We mount lift motors on thin aluminium booms, 32 mm outside and 31 mm bore. At each motor the top of the tube is cut off flat, 10 mm above its axis, over a length of 48 mm. The motor's 36 mm base must sit at that height on something inside the tube.

The base has four M3 threads on a 25 mm circle, set square to the boom. A driver comes up from below through 6.5 mm holes in the tube; the screw heads are 5.7 mm across. The motor pulls up with 32 N and twists with up to 0.7 N m. A speed controller 22 mm wide, whose top is 0.4 mm below the axis, must slide lengthwise underneath. Four per aircraft, 1,200 a year.

The thrust pulls upward, so I let the tube hold the part by shape as well as by glue. The saddle is turned to 30.9 mm to fit the bore, while the opening above it is only about 24 mm wide, so it cannot lift out. Aluminium 6061-T6 keeps the thin deck stiff under the screws.

From the turned bar, 30 mm long, I mill a bridge from 5 mm below the axis to 10 mm above. Its deck is 2.5 mm thick with four 3.4 mm holes, and a 9 mm hole in the middle.

The channel below has two widths. Under the deck it is 23.6 mm, just enough for the screw heads and no more, which leaves more metal in the shoulders. From 3 mm above the axis down it is 26.4 mm, so the 22 mm controller passes with 2.2 mm each side. Small end chamfers help it into the tube.

The part in build123d (millimetres):

```python
"""Motor saddle. Bonded inside the tube under the notch."""

import math
from build123d import *

BOOM_D = 32
BOOM_WALL = 0.5
MOTOR_SEAT = 10
MOTOR_CIRCLE = 25
SADDLE_L, SADDLE_DECK, SADDLE_FOOT, SADDLE_BORE, SADDLE_CHAMFER = 30, 2.5, -5, 9, 0.6
SADDLE_CHANNEL = ((23.6, MOTOR_SEAT - SADDLE_DECK), (26.4, 3))  # width, roof


def block(x0, x1, y0, y1, z0, z1):
    (x0, x1), (y0, y1), (z0, z1) = sorted((x0, x1)), sorted((y0, y1)), sorted((z0, z1))
    return Solid.make_box(x1 - x0, y1 - y0, z1 - z0, Plane((x0, y0, z0)))


BOOM_BORE = BOOM_D - 2 * BOOM_WALL
MOTOR_GRID = MOTOR_CIRCLE / math.sqrt(2)
SADDLE_D = BOOM_BORE - 0.1

with BuildPart() as saddle:
    Cylinder(SADDLE_D / 2, SADDLE_L, rotation=(90, 0, 0))
    chamfer(saddle.edges().filter_by(GeomType.CIRCLE), SADDLE_CHAMFER)
    add(block(-20, 20, -SADDLE_L, SADDLE_L, SADDLE_FOOT, MOTOR_SEAT), mode=Mode.INTERSECT)
    for width, roof in SADDLE_CHANNEL:
        add(block(-width / 2, width / 2, -SADDLE_L, SADDLE_L, SADDLE_FOOT, roof), mode=Mode.SUBTRACT)
    Hole(SADDLE_BORE / 2)
    with GridLocations(MOTOR_GRID, MOTOR_GRID, 2, 2):
        Hole(1.7)

result = saddle.part
```
